We need the bracket that carries the jack's saddle on the end of the lifting arm and is kept level by two links.

Datum is the saddle pin, 20 mm thick, held fast in the bracket and turning in the arm. The arm's outer faces are 149 mm apart there, and the links' inner faces 163 mm. The links' 18 mm pin lies 42 mm ahead and 40 mm below. The saddle's underside, flat to 90 mm across, sits 27 mm above the datum. Its 28 mm stalk points down, 11 mm ahead, and turns freely; a clip holds it from below. Two 10 mm cross plates will be welded underneath as stiffeners.

The load is 35.6 kN. Centred, it makes each link push forward with 6.6 kN; on the saddle's front edge, with 37 kN. At its lowest, the datum is 61 mm above the floor. 2,000 a year.

The legs must pass between arm and links, where there are 7 mm a side. A U bent from 6 mm S355 fits with 0.5 mm on each face. It is laser cut, bent with an 8 mm inside radius and powder coated.

The top is 95 mm long. Alone it would fail: 17.8 kN a side, 30 mm in from the leg, on a section modulus of 570 mm³ is over 900 MPa. That is why the cross plates go under it.

Each leg keeps at least 12 mm of metal round the saddle pin's hole. In front it drops to an ear 46 mm wide for the links' pin, ending 56 mm below the datum, 5 mm off the floor. The link's push gives 61 MPa of bearing when centred, but 343 on the front edge, so there the hole will bed in.

The pin holes are reamed in line after welding. The stalk's hole is 28.3 mm, so the saddle turns freely.

The model, in FreeCAD:

```python
"""Saddle base. The origin lies on the saddle pin."""

import FreeCAD as App
import Part
from FreeCAD import Vector

GAP = 0.5  # between plates that pass each other
BEND_R = 8  # inside
PLATE = 6
CHEEK_Y = 66.5
CHEEK_T = 8
LEVEL = (42, -40)  # the short side of the parallelogram
BASE_Y, BASE_TOP, SADDLE_X = CHEEK_Y + CHEEK_T + GAP, 27, 11
LINK_PIN_D = 18
SADDLE_PIN_D = 20
STALK_D = 28

rear, front, half_width = -35, 60, BASE_Y + PLATE
ear = [(front, -56, 14), (14, -56, 12), (14, -30, 8)]  # behind the levelling link
cheek = [*ear, (2, -24, 20), (-17, -18, 10), (rear, 8, 3)]


def top_edges_along_x(shape):
    top = shape.BoundBox.ZMax
    return [
        e for e in shape.Edges if e.BoundBox.ZMin > top - 0.01 and e.BoundBox.XLength > 1
    ]


# The side view across the full width, with its corners rounded
outline = [(rear, BASE_TOP), (front, BASE_TOP), *[(x, z) for x, z, _ in cheek]]
points = [Vector(x, -half_width, z) for x, z in outline]
base = Part.Face(Part.makePolygon(points + points[:1])).extrude(
    Vector(0, 2 * half_width, 0)
)
for x, z, radius in cheek:
    corner = Vector(x, 0, z)
    edge = min(base.Edges, key=lambda e: e.CenterOfMass.distanceToPoint(corner))
    base = base.makeFillet(radius, [edge])

# The bends, outside and inside
base = base.makeFillet(BEND_R + PLATE, top_edges_along_x(base))
inside = Part.makeBox(
    2 * (front - rear),
    2 * BASE_Y,
    100,
    Vector(rear - front, -BASE_Y, BASE_TOP - PLATE - 100),
)
inside = inside.makeFillet(BEND_R, top_edges_along_x(inside))
base = base.cut(inside)

# Pin holes through both cheeks
for (x, z), d in (((0, 0), SADDLE_PIN_D), (LEVEL, LINK_PIN_D)):
    base = base.cut(
        Part.makeCylinder(
            d / 2, 2 * (half_width + 1), Vector(x, -half_width - 1, z), Vector(0, 1, 0)
        )
    )

# Stalk hole through the top
base = base.cut(
    Part.makeCylinder((STALK_D + 0.3) / 2, PLATE, Vector(SADDLE_X, 0, BASE_TOP - PLATE))
)

result = base
Part.show(result)
```
